A camera head tilts 45° up and down above a flat beam. This part joins the head's floor to the cheek that swings it. Dimensions are from the tilt axis, and sideways from the cheek's face.

- Head: sheet floor 77 mm below the axis, held from above by four M4 screws, 42 mm fore and aft, 26 and 90 mm from the cheek.
- The head's camera is held by a 1/4-20 screw from below, 3 mm ahead and 68 mm from the cheek. Its 9.5 mm head sits under the floor and must be reachable with a key.
- Cheek: two M5 × 16 screws, 11 mm fore and aft, 90 mm below the axis; the cheek is 4 mm thick.
- Beam: its top lies 110.4 mm below the axis and must never be touched. It runs fore and aft, 48 to 88 mm from the cheek. Its flat top stops 2 mm ahead of the axis, then slopes down to the beam's end 17 mm behind the axis.
- The head weighs about 3 kg, all carried by the cheek.
- Rain must not collect. 20 a year.

Only 33 mm lies between floor and beam, and the part swings through it. Its underside is therefore an arc of 108 mm radius about the tilt axis, which stays at least 2.4 mm from the beam at every angle. A flat-bottomed block of that depth would strike with its corners.

I mill it from 6061-T6, 140 mm long and 100 mm wide, so that it spreads under the head's floor and takes all four M4 screws in solid metal.

A 68 × 72 mm pocket, 21 mm deep, saves about 0.27 kg and makes room for the camera screw's head. It is set away from the cheek. That leaves a 22 mm wall on the loaded side, enough for M5 threads 14 mm deep, and 6 mm on the far side. A 12 mm hole through the pocket's floor lets the camera screw and its key in from below, and drains the pocket. With the head level, the beam leaves only 2.4 mm under this hole. For the key, the head is tilted fully down, which swings the hole's mouth about 74 mm behind the axis, clear of the beam's end.

CAD program (CadQuery, mm):

```python
"""Head cradle. The tilt axis is its z axis."""

import cadquery as cq

SIDES = (-1, 1)
PITCH = {3: 0.5, 4: 0.7, 5: 0.8, 6: 1, 8: 1.25, 10: 1.5, 16: 2}  # ISO 261 coarse threads
TILT_X = -88
TILT_Z = 105
TILT_CHEEK_Y = 72
TILT_CHEEK_T = 4
CRADLE_R, CRADLE_L, CRADLE_W = 108, 140, 100  # its underside is an arc about the tilt axis, which runs just clear of the beam
CRADLE_Y = TILT_CHEEK_Y - TILT_CHEEK_T - CRADLE_W / 2
CRADLE_POCKET, CRADLE_POCKET_Y, CRADLE_SCREWS, TRIPOD_ROOM = (68, 72, 21), 10, (84, 64), 12
TILT_SCREWS = [(s * 11, -90) for s in SIDES]
HEAD_FLOOR = 28
ZOOM_X = -85
CRADLE_TOP = HEAD_FLOOR - TILT_Z


def drilled(body, plane, points, d, depth):
    return body.copyWorkplane(cq.Workplane(plane)).pushPoints(points).hole(d, depth)


def tapped(body, plane, points, d, depth):
    """A blind thread, drilled three pitches deeper."""
    body = drilled(body, plane, points, d, depth)
    return drilled(body, plane, points, round(d - PITCH[d] + 0.01, 1), depth + 3 * PITCH[d])


def grid(length, width):
    return [(a * length / 2, b * width / 2) for a in SIDES for b in SIDES]


top = cq.Plane(
    origin=(0, CRADLE_TOP, CRADLE_Y + CRADLE_W / 2 - CRADLE_POCKET_Y),
    xDir=(1, 0, 0),
    normal=(0, 1, 0),
)
end = cq.Plane(origin=(0, 0, 0), xDir=(1, 0, 0), normal=(0, 0, -1))  # its y points down

blank = cq.Workplane("XY", origin=(0, CRADLE_TOP - CRADLE_R, 0)).box(
    CRADLE_L, CRADLE_R, CRADLE_W, centered=(True, False, False)
)
cradle = cq.Workplane("XY").circle(CRADLE_R).extrude(CRADLE_W).intersect(blank)

pocket = cq.Sketch().rect(*CRADLE_POCKET[:2]).vertices().fillet(9).reset()
cradle = cradle.copyWorkplane(cq.Workplane(top)).placeSketch(pocket).cutBlind(-CRADLE_POCKET[2])

cradle = tapped(cradle, top, grid(*CRADLE_SCREWS), 4, 12)
# for the camera's screw; it drains the pocket too
cradle = drilled(cradle, top, [(ZOOM_X - TILT_X, -CRADLE_POCKET_Y)], TRIPOD_ROOM, CRADLE_R)
cradle = tapped(cradle, end, [(x, -y) for x, y in TILT_SCREWS], 5, 14)

result = cradle
```
